Above one column of a drilling machine, a short post holds up a control cabinet and the compressed-air units.

- It is welded on the column's top, 50.8 mm square, on the same axis.
- A 25 mm square rail is welded across its upper end, with its underside 310 mm above the column. The rail's left side is flush with the post's.
- The cabinet on that rail weighs up to 40 kg, with its centre 302 mm behind and 112 mm to the left of the post's axis. Assume the post carries all of it.
- An air nipple with G1/4 thread, 13.16 mm across, passes through from left to right, 219.6 mm above the column. The units on either side close on the post with 35 mm between their faces.
- Indoors; 10 a year.

The air units settle the width: 35 mm square box section fills the space between them, so they grip the post and need no bracket.

A 2 mm wall is enough. The cabinet's 392 N makes 118 N m backwards and 44 N m sideways. At the nipple's hole, the weakest section, these give about 46 and 25 MPa. Even added together, 71 MPa is under a third of S235's yield.

The hole is 13.5 mm, just over the nipple. It runs through the left and right walls, so it sits near the neutral axis for the larger, backward moment. Both ends are sawn square, 310 mm apart, and welded: the lower one stands well inside the column's top, which leaves room for a fillet all round. The post is painted together with the column.

CAD program (CadQuery, mm):

```python
"""Post."""

import cadquery as cq

BENCH_H = 867  # height above the floor
TOP_T = 25
STAND_TOP = BENCH_H - TOP_T
UP_L = 652
UP_BASE_T = 16
UP_PAD_T = 25.4
UP_Z = STAND_TOP + UP_PAD_T + UP_BASE_T
UP_TOP = UP_Z + UP_L
POST_SQ, POST_L, LIGHT_WALL, LIGHT_R = 35, 310, 2, 3
AIR_Z = 1755

bore_sq = POST_SQ - 2 * LIGHT_WALL
bore = (
    cq.Workplane("XY")
    .rect(bore_sq, bore_sq)
    .extrude(POST_L)
    .edges("|Z")
    .fillet(LIGHT_R - LIGHT_WALL)
)
air_hole = (
    cq.Workplane("YZ", origin=(0, 0, AIR_Z - UP_TOP))
    .circle(13.5 / 2)
    .extrude(POST_SQ, both=True)
)

result = (
    cq.Workplane("XY")
    .rect(POST_SQ, POST_SQ)
    .extrude(POST_L)
    .edges("|Z")
    .fillet(LIGHT_R)
    .cut(bore)
    .cut(air_hole)
)
```
